- Gives a thin-walled liquid tank a threaded outlet for the pumps' suction line.
- The tank is HDPE with a 3 mm wall. Its floor is flat for 30 mm round a 20 mm hole; datum is the floor's underside at the hole's centre.
- A bought elbow with a G3/8 male thread, 10 mm long, screws in from below. Its shoulder must seat 17 mm under the datum, so that the hose lines up with the pumps.
- The joint to the tank must stay tight for the tank's life, against 0.05 bar of liquid, crop chemicals, and the torque of fitting the elbow.
- 2,000 a year.

A 3 mm wall can't hold a pipe thread, and a gasket is one more thing to leak. So the flange is moulded in HDPE like the tank, and spin-welded to it.

A disc 44 mm across and 3.5 mm thick gives a broad weld ring on the flat floor. A 19.8 mm spigot enters the tank's hole and keeps the part central while it spins. It is 2.5 mm high, so it ends below the tank's inner face and holds back no liquid. Four ribs under the disc give the welding tool its grip and later brace the boss against the elbow's torque.

The boss is 17 mm long, which puts the elbow's shoulder at the right height. At 24 mm across it leaves over 3 mm of wall round the G3/8 thread, which is tapped after moulding.

CAD program (CadQuery, mm):

```python
"""Outlet flange. Takes a G3/8 elbow."""

from math import radians, tan
import cadquery as cq

TANK_WALL = 3
OUTLET_H = 17
OUTLET_BORE = 20

ELBOW_THREAD = 16.7
FLANGE_D = 44
FLANGE_T = 3.5


def drafted(d, length, draft):
    """The radius of a round pin or boss at a length from its root; draft narrows it on the way."""
    return d / 2 - length * tan(radians(draft))


def flange_moulding():
    """Spin-welded under the sump, whose floor is z = 0. Its spigot centres it, and the welder drives it by its four ribs."""
    spigot_d = OUTLET_BORE - 0.2
    spigot_h = TANK_WALL - 0.5
    return (
        cq.Workplane("XZ")
        .polyline([
            (0, -OUTLET_H),
            (drafted(24, OUTLET_H, 1), -OUTLET_H),
            (drafted(24, FLANGE_T, 1), -FLANGE_T),
            (drafted(FLANGE_D, FLANGE_T, 1), -FLANGE_T),
            (FLANGE_D / 2, 0),
            (spigot_d / 2, 0),
            (drafted(spigot_d, spigot_h, 3), spigot_h),
            (0, spigot_h),
        ])
        .close()
        .revolve(360, (0, 0), (0, 1))
        .union(
            cq.Workplane("XY", origin=(0, 0, -1))
            .workplane(invert=True)
            .polarArray(14.5, 45, 360, 4)
            .rect(9, 2.4)
            .extrude(9, taper=1)
        )
    )


result = (
    flange_moulding()
    .faces(">Z")
    .workplane(origin=(0, 0, 0))
    .hole(ELBOW_THREAD)
)
```
